This is the lower half of a box on the wrist of an air-driven therapy glove. It carries an air distributor.

Datum: middle of the underside; X across the wrist, Y toward the fingers, Z away from the arm.

- It stands on one 2 mm cloth layer, to be squeezed to 1.5 mm. Under the cloth are two 1.8 mm plates, with 2.3 mm holes at x = -12 and 0, y = ±3.5 mm, recessed 4.8 × 0.6 mm underneath. The cloth's holes there are 4 mm.
- The distributor is 60 × 9 mm with 2.5 mm corners, centred on y = -5, with its bottom at z = 1.8 and its barbs at z = 7.
- 6.4 mm tubes leave at the front near x = -29, -9, 8 and 28, and at the rear at x = -26.
- A 7 mm hose enters at the rear at x = 26.25. It gets tugged and must stay on its barb.
- The upper half meets it at z = 7. Two 2.2 × 9.5 pan-head screws, heads 4.2 mm, come from below at x = ±33.5.
- 20,000 a year.

The box parts at z = 7, the height of the barbs, so tubes can be laid in from above. Each half then has only half of every opening, and the mould needs no slides.

The base is an ABS tray, 82 × 38 mm with 1.8 mm walls. Four ribs hold the distributor across, and the screw posts stop it endways. The tube notches are 10 mm wide, so the 6.4 mm tubes can leave at an angle.

The main hose gets a 6.4 mm hole instead, in the wall and in a 1.2 mm jaw just behind its barb. The 7 mm hose is squeezed there by 0.6 mm, so a tug goes into the box.

Screw heads sit 1.6 mm inside the underside, clear of the cloth. At z = 6 to 7 each post has a 4.8 mm pocket that locates the upper half. Four 2.2 mm studs go through cloth and plates and are heat-staked; their shoulders set the squeeze.

The model, in CadQuery:

```python
"""Manifold base, drawn with its studs already staked. For the mould, staked = False gives them as moulded."""

import math

import cadquery as cq

DRAFT, ROOT_R = 1, 0.5  # of mouldings; ROOT_R rounds their inside corners
STUD_D = 2.2
STUD_PITCH = 7
SHOULDER_D = 3.8
NIP = 1.5
HEAD_D, HEAD_SINK, HEAD_DOME = 4.8, 0.6, 0.5
PLATE_T = 1.8
TUBE_D = 6.4
BOX_L, BOX_W, BOX_END, BOX_R, BOX_WALL = 82, 38, 6, 6, 1.8
BOX_SPLIT = 7
SCREW_X = 33.5
SCREW_SEAT = 3.4
HOSE_GRIP, JAW_W, JAW_T, JAW_GAP = 6.4, 9.4, 1.2, 1.2  # a jaw in each half locks the main hose behind its barb
BOX_PLATES = (-12, 0)  # x of its two backing plates
PORT_PITCH = 17.5
PORTS = {name: (k - 1.5) * PORT_PITCH for k, name in enumerate(("index", "middle", "ring", "little"))}
NOTCH_W, NOTCH_H, NOTCH_SHIFTS = 10, 9, (-2.5, -0.5, -0.5, 1.5)  # the ways out of the box lie where the four tubes swing
RAIL_W = 9
RAIL_Y = -5


def stud(staked, layers=1):
    """It hangs from z = 0, through so many layers of cloth. As moulded it stands 1.7 diameters proud of the plate, which is the stock for its head."""
    nip = layers * NIP
    recess, tip = HEAD_SINK - nip - PLATE_T, STUD_D - 0.2
    stock = (3 * HEAD_SINK * HEAD_D ** 2 + HEAD_DOME * (1.5 * HEAD_D ** 2 + 2 * HEAD_DOME ** 2)) / (STUD_D ** 2 + STUD_D * tip + tip ** 2)
    root = 0.2
    half = (
        cq.Workplane("XZ")
        .moveTo(0, 0.5)
        .lineTo(SHOULDER_D / 2, 0.5)
        .lineTo(SHOULDER_D / 2 - 0.05, -nip)
        .lineTo(STUD_D / 2 + root, -nip)
        .tangentArcPoint((-root, -root))
        .lineTo(STUD_D / 2, recess)
    )
    if staked:
        crown = recess - HEAD_SINK - HEAD_DOME
        dome_r = (HEAD_D ** 2 / 4 + HEAD_DOME ** 2) / (2 * HEAD_DOME)
        middle = (HEAD_D / 4, crown + dome_r - math.sqrt(dome_r ** 2 - (HEAD_D / 4) ** 2))
        half = (
            half.lineTo(HEAD_D / 2, recess)
            .lineTo(HEAD_D / 2, recess - HEAD_SINK)
            .threePointArc(middle, (0, crown))
        )
    else:
        half = half.lineTo(tip / 2, recess - stock).lineTo(0, recess - stock)
    return half.close().revolve(360, (0, 0), (0, 1))


def box_body(inset):
    """The lower half of the box, down from its seam; with an inset, the room inside."""
    half, side = BOX_L / 2 - inset, BOX_W / 2 - inset
    height, radius = BOX_SPLIT - inset, 2.4 - inset
    plan = (
        cq.Workplane("XY", origin=(0, 0, BOX_SPLIT))
        .moveTo(half - BOX_END, -side)
        .threePointArc((half, 0), (half - BOX_END, side))
        .lineTo(BOX_END - half, side)
        .threePointArc((-half, 0), (BOX_END - half, -side))
        .close()
    )
    seam = plan.val().fillet2D(BOX_R + 1 - inset, plan.vertices().vals())
    draw_in = height * math.tan(math.radians(2 * DRAFT))
    floor = seam.offset2D(-draw_in, "intersection")[0].moved(cq.Location((0, 0, -height)))
    body = cq.Workplane(obj=cq.Solid.makeLoft([seam, floor], True))
    return body.faces("<Z").edges().fillet(radius)


def box_notches():
    """Ways for the tubes through the seam; the inlet grips the main hose."""
    ways = [(x + shift, BOX_W / 2) for x, shift in zip(PORTS.values(), NOTCH_SHIFTS)] + [(PORTS["index"], -BOX_W / 2)]
    notches = (
        cq.Workplane("XY", origin=(0, 0, BOX_SPLIT))
        .pushPoints(ways)
        .box(NOTCH_W, 2 * (BOX_WALL + 2.5), NOTCH_H)
        .edges("|Y")
        .fillet(TUBE_D / 2)
    )
    hose = (
        cq.Workplane("XZ", origin=(PORTS["little"], RAIL_Y - RAIL_W / 2, BOX_SPLIT))
        .circle(HOSE_GRIP / 2)
        .extrude(BOX_W / 2 - 6)
    )
    return notches.union(hose)


def hose_jaw(root):
    """A rib across the main hose, from the floor at that height to the seam."""
    return (
        cq.Workplane("XY", origin=(PORTS["little"], RAIL_Y - RAIL_W / 2 - JAW_GAP - JAW_T / 2, root))
        .rect(JAW_W, JAW_T)
        .extrude(BOX_SPLIT - root, taper=DRAFT / 2)
    )


def base_room():
    """The inside of the base, round its bosses and the ribs that locate the distributor."""
    room = box_body(BOX_WALL)
    for x in (-SCREW_X, SCREW_X):
        room = room.cut(cq.Workplane(obj=cq.Solid.makeCone(3.6, 3.45, BOX_SPLIT + 1, pnt=cq.Vector(x, 0, 0))))
    ribs = (
        cq.Workplane("XY", origin=(0, RAIL_Y, BOX_WALL - 0.5))
        .rarray(2 * PORT_PITCH, RAIL_W + 1.4, 2, 2)
        .rect(3, 1.3)
        .extrude(3.5, taper=DRAFT)
    )
    room = room.cut(ribs)
    openings = room.faces("<Z").val().innerWires()
    boss_roots = [wire.Edges()[0] for wire in openings if len(wire.Edges()) == 1]
    return room.newObject(boss_roots).fillet(ROOT_R)


def screw_holes(below=0):
    profile = [(-below, 4.7), (SCREW_SEAT, 4.6), (SCREW_SEAT, 2.5), (BOX_SPLIT - 1, 2.4), (BOX_SPLIT - 1, 4.8), (BOX_SPLIT, 4.9)]
    hole = (
        cq.Workplane("XZ")
        .polyline([(0, -below)] + [(d / 2, z) for z, d in profile] + [(0, BOX_SPLIT)])
        .close()
        .revolve(360, (0, 0), (0, 1))
    )
    return hole.translate((-SCREW_X, 0, 0)).union(hole.translate((SCREW_X, 0, 0)))


staked = True

base = (
    box_body(0)
    .cut(base_room())
    .union(hose_jaw(BOX_WALL - 0.3))
    .cut(box_notches())
    .cut(screw_holes())
)
for x in BOX_PLATES:
    for y in (-STUD_PITCH / 2, STUD_PITCH / 2):
        base = base.union(stud(staked).translate((x, y, 0)))

result = base
```
